An outdoor 24 kV disconnector on a pole has blades that a hand-turned shaft swings up to open. This part, together with a sprung ball, keeps the shaft from falling back under the blades' weight.

- Shaft: Ø24.8 before galvanising, about Ø25 with its zinc, turning 66° from closed to open. A steel hub, Ø35 and 24 mm long, is pinned to it; the part turns with the hub, at its end face.
- Ball: Ø15, in a fixed plunger that points at the shaft's axis. Its crown stands 75 mm from that axis and can retreat 5.5 mm. The plunger's body begins at 80.5 mm.
- The part must pass the ball at 60° of the swing and be held behind it at 66°.
- Ball force: 127 N out, 237 N fully pressed in; up to about 200 N sideways on the part.
- Rain and condensing damp for life, with no upkeep.
- 600 a year.

The part has to press a ball in, pass it and be caught behind it, so its reach matters most. The tip stands 80 mm from the shaft's axis. It presses the ball in by 5 of its 5.5 mm and clears the plunger's body by 0.5 mm; 1 mm more would strike it.

The tip is rounded to only 3 mm, so the ball comes almost fully out again behind it in the last 6°.

I cut it from 6 mm S235 plate by laser, weld it to the hub and have both hot-dip galvanised against the rain. The eye is Ø42, which leaves a 3.5 mm ledge round the Ø35 hub for the weld. The Ø25.3 hole passes the shaft with zinc on both; the hub does the centring.

From eye to tip the sides run straight. The arm is weakest 13 mm from the tip's centre, where it is 12.4 mm wide; 200 N bends it there with 200 × 13 / 154 = 17 MPa.

The part in FreeCAD (millimetres):

```python
"""Detent lever. Its tip snaps past the plunger's ball, which then holds the blades open against their weight."""

import FreeCAD as App
import Part
from FreeCAD import Vector
from math import acos, atan2, cos, degrees, dist, radians, sin


def polar(radius, angle, centre=(0, 0)):
    return Vector(centre[0] + radius * cos(radians(angle)), centre[1] + radius * sin(radians(angle)), 0)


def heading(start, end):
    return degrees(atan2(end[1] - start[1], end[0] - start[0]))


SHAFT_D = 25
SHAFT_HUB_D = 35
CRANK_T = 6
DETENT_R = 80
DETENT_TIP = 3


def lobes(circles):
    """The outline of a lever: tangents round circles (x, y, radius), listed anticlockwise."""
    pairs = list(zip(circles, circles[1:] + circles[:1]))
    normals = [heading(a, b) - degrees(acos((a[2] - b[2]) / dist(a[:2], b[:2]))) for a, b in pairs]
    edges = []
    for k, (a, b) in enumerate(pairs):
        sweep_angle = (normals[k] - normals[k - 1]) % 360
        arc_points = [polar(a[2], normals[k - 1] + share * sweep_angle, a) for share in (0, 0.5, 1)]
        edges.append(Part.Arc(*arc_points).toShape())
        edges.append(Part.LineSegment(polar(a[2], normals[k], a), polar(b[2], normals[k], b)).toShape())
    return Part.Face(Part.Wire(edges))


outline = lobes([(0, 0, (SHAFT_HUB_D + 7) / 2), (DETENT_R - DETENT_TIP, 0, DETENT_TIP)])
lever = outline.extrude(Vector(0, 0, CRANK_T))
bore = Part.makeCylinder((SHAFT_D + 0.3) / 2, CRANK_T + 2, Vector(0, 0, -1))

result = lever.cut(bore)
Part.show(result)
```
